- A guard along the rear of a moving table. It keeps paste and fingers out of the mechanism below.
- Datum: table centre at worktop level; x to the right, y to the rear.
- It hangs from a 1.5 mm stainless skirt whose inner face is at y = 147.5. The skirt's lower edge is 36 mm up, and its flat reaches 55 mm up, for x within ±147.
- The table travels over the flat worktop, which the guard must not touch.
- Over a plate reaching y = 130 (x −100 to 106, 3 to 13 mm high), the table shifts 6 mm each way and turns 3.3°.
- A motor that shifts with the table but does not turn with it reaches y = 123 and x = 128, 15 to 57 mm high.
- Finger pushes of 20 N; solvent wipes.
- 20 a year.

The gap under the skirt needs a thin, washable sheet: 304, 1.5 mm, the same as the skirt, so the two can be spot-welded. The apron runs from 4 to 50 mm above the worktop. That leaves 4 mm to slide over it and 14 mm of overlap for the welds.

The sheet lies against the skirt's inner face, from y = 146 to 147.5. With the table shifted 6 mm and turned 3.3°, about 4 mm remains to the plate below.

The right end, at x = 147, is folded inwards by 50 mm. The fold stiffens the free end, turns the cut edge away from hands and closes the corner. Its inner face is at x = 145.5, and at full turn it stays 145.5 − (128 cos 3.3° + 123 sin 3.3°) = 10.6 mm clear of the motor. The left end is cut upright at x = −147.5.

Both ends run as far as the skirt does, to keep fingers out. An apron that stopped at x = 125 would leave an opening 22 mm wide and 36 mm high at the right, and a left end slanted by 20 mm over the height would leave up to 14 mm open under the skirt. Round the right corner, the table's end skirt comes down to 3 mm above the worktop only for y within ±101. A fold of 16 mm would end at y = 131.5 and leave 30 mm open there. The fold of 50 mm ends at y = 97.5, so it overlaps the end skirt from behind by 3.5 mm.

One laser-cut blank and one bend make the part.

The model, in CadQuery:

```python
"""Rear apron."""

import cadquery as cq

TABLE_W = 298
SKIRT_T = 1.5
SKIRT_Z = 36
APRON_END = 147

face, left, low, top = TABLE_W / 2 - SKIRT_T, SKIRT_T - TABLE_W / 2, 4, SKIRT_Z + 14
high = 50  # closes the corner as far as the end skirt
r = SKIRT_T
middle = (low + top) / 2

result = (
    cq.Workplane("XY", origin=(0, 0, low))
    .polyline([
        (left, face),
        (APRON_END, face),
        (APRON_END, face - high),
        (APRON_END - SKIRT_T, face - high),
        (APRON_END - SKIRT_T, face - SKIRT_T),
        (left, face - SKIRT_T),
    ])
    .close()
    .extrude(top - low)
    .edges(cq.selectors.NearestToPointSelector((APRON_END, face, middle)))
    .fillet(r + SKIRT_T)
    .edges(cq.selectors.NearestToPointSelector((APRON_END - SKIRT_T, face - SKIRT_T, middle)))
    .fillet(r)
)
```
